- Bearing and mounting face on each side of a plastic gear housing.
- Datum: the housing's middle plane and wheel axis.
- Housing: flat at 18 mm with a 35 mm opening; bosses for five 3 mm thread-forming screws, evenly spaced on a 63 mm circle.
- Hub: journal 29.94 mm across, up to 22.5 mm; its 36 mm flange faces outward at 8 mm and needs about 0.25 mm of end play.
- Neighbouring pieces seat at 25 mm. They fix by eight 3 mm screws on a 53 mm circle, four ending here and four passing through. A cap brings a ring-shaped spigot, 33.6 to 36.6 mm across and 2.8 mm long.
- A ring may turn round it above 20.3 mm. Inside, it narrows from 71.7 mm at its lip to 69 mm from 22 mm up.
- Gear backlash is set by moving this part sideways by up to 0.1 mm.
- Load: 400 N radial, 38 N axial, slow turning, no grease.
- 8,000 a year.

At 8,000 a year the disc is moulded, in acetal because it is bearing and flange in one and runs dry. Moulding can't hold 0.03 mm of play a side, so the 30 mm bore is left with stock and turned afterwards.

A collar reaches in to 8.25 mm, which gives the flange its 0.25 mm and bears on 13.4 mm of the journal: 400 / (30 × 13.4) = 1.0 MPa. The collar is 34.8 mm across, so it can shift in the housing's opening while the backlash is set.

The rim falls away as a cone from the 62 mm face, clear of a ring turning round it. The five screw heads sink to 20.3 mm, below the face. Four of the eight holes are 2.4 mm, for threads, and four are 3.3 mm. A groove 5 mm deep takes the cap's spigot. The back is hollow, with bosses round the screws, to keep the walls even.

The model, in CadQuery:

```python
"""Face disc."""

import math
import cadquery as cq

DRAFT = 0.6
END_PLAY = 0.2
HOUSING_H = 18
DISC_R, DISC_FACE_R, DISC_Z, DISC_COLLAR_R = 36, 31, 25, 17.4
GROOVE_IN, GROOVE_OUT, GROOVE_DEEP = 16.5, 18.5, 5
RIM_R, RIM_SEAT, RIM_ANGLES = 31.5, 20.3, (342, 54, 126, 198, 270)  # the first two screws reach the other half
HOLE_R, PILOT_ANGLES, THROUGH_ANGLES = 26.5, (67.5, 112.5, 247.5, 292.5), (22.5, 157.5, 202.5, 337.5)
PILOT, THROUGH = 2.4, 3.3  # for thread-forming screws 3
JOURNAL_R = 15
HUB_FLANGE_Z = 8
CAP_SPIGOT = 2.8


def lean(height):
    return height * math.tan(math.radians(DRAFT))


def round_piece(*points):
    """A round piece from its outline (r, z)."""
    return cq.Workplane("XZ").polyline(points).close().revolve(360, (0, 0, 0), (0, 1, 0))


def pin(d, z0, z1):
    """A round boss or hole with draft: d across at z0, narrower toward z1."""
    return round_piece((0, z0), (d / 2, z0), (d / 2 - lean(abs(z1 - z0)), z1), (0, z1))


def rib(x0, x1, y0, y1, z0, z1):
    """A block with draft: full size at z0, smaller toward z1."""
    less = 2 * lean(abs(z1 - z0))
    return (
        cq.Workplane("XY", origin=((x0 + x1) / 2, (y0 + y1) / 2, z0))
        .rect(abs(x1 - x0), abs(y1 - y0))
        .workplane(offset=z1 - z0)
        .rect(abs(x1 - x0) - less, abs(y1 - y0) - less)
        .loft(ruled=True)
    )


def around(piece, r, angles):
    """Copies of a piece, moved out to r and turned to each angle."""
    copies = cq.Workplane("XY")
    for a in angles:
        copies = copies.add(piece.translate((r, 0, 0)).rotate((0, 0, 0), (0, 0, 1), a))
    return copies.combine()


def drill(d):
    return cq.Workplane("XY").circle(d / 2).extrude(DISC_Z)


def make_face_disc():
    under, foot, floor = DISC_Z - 2.2, HUB_FLANGE_Z + END_PLAY + 0.05, DISC_Z - GROOVE_DEEP
    disc = round_piece(
        (JOURNAL_R + 0.4, foot), (DISC_COLLAR_R - lean(10), foot), (DISC_COLLAR_R, HOUSING_H),
        (GROOVE_OUT + 1.8, HOUSING_H), (GROOVE_OUT + 1.9, under), (DISC_FACE_R - 1, under), (DISC_R - 2.2, HOUSING_H + 0.6),
        (DISC_R - 2.1, HOUSING_H), (DISC_R, HOUSING_H), (DISC_R - 0.05, HOUSING_H + 1.6), (DISC_FACE_R, DISC_Z),
        (GROOVE_OUT, DISC_Z), (GROOVE_OUT, DISC_Z - CAP_SPIGOT), (GROOVE_OUT - 0.1, floor), (GROOVE_IN + 0.1, floor), (GROOVE_IN, DISC_Z),
        (JOURNAL_R, DISC_Z), (JOURNAL_R, foot + 0.4),
    )

    # index notch in the cone
    notch = (
        cq.Workplane("YZ")
        .polyline([(DISC_FACE_R, DISC_Z), (DISC_FACE_R, DISC_Z - 0.4), (DISC_R, HOUSING_H + 1.2), (DISC_R, DISC_Z)])
        .close()
        .extrude(0.7, both=True)
    )
    disc = disc.cut(notch)

    groove_rib = rib(GROOVE_IN - 0.5, GROOVE_OUT + 0.5, -0.8, 0.8, floor - 0.5, DISC_Z - CAP_SPIGOT - 0.2)
    disc = disc.union(around(groove_rib, 0, (90, 210, 330)))

    boss = pin(5.8, under + 0.3, HOUSING_H).union(rib(0, 9, -1, 1, under + 0.3, HOUSING_H))
    room = round_piece((0, HOUSING_H), (DISC_R - 1, HOUSING_H), (DISC_R - 1, HOUSING_H + 1), (DISC_FACE_R - 1, DISC_Z - 1), (0, DISC_Z - 1))
    bosses = (
        around(boss, HOLE_R, PILOT_ANGLES + THROUGH_ANGLES)
        .union(around(pin(9, under + 0.3, HOUSING_H), RIM_R, RIM_ANGLES))
        .intersect(room)
    )
    disc = disc.union(bosses)

    disc = disc.cut(around(pin(6.1, DISC_Z, RIM_SEAT), RIM_R, RIM_ANGLES))
    for r, angles, d in ((RIM_R, RIM_ANGLES, THROUGH), (HOLE_R, PILOT_ANGLES, PILOT), (HOLE_R, THROUGH_ANGLES, THROUGH)):
        disc = disc.cut(around(drill(d), r, angles))
    return disc


result = make_face_disc()
```
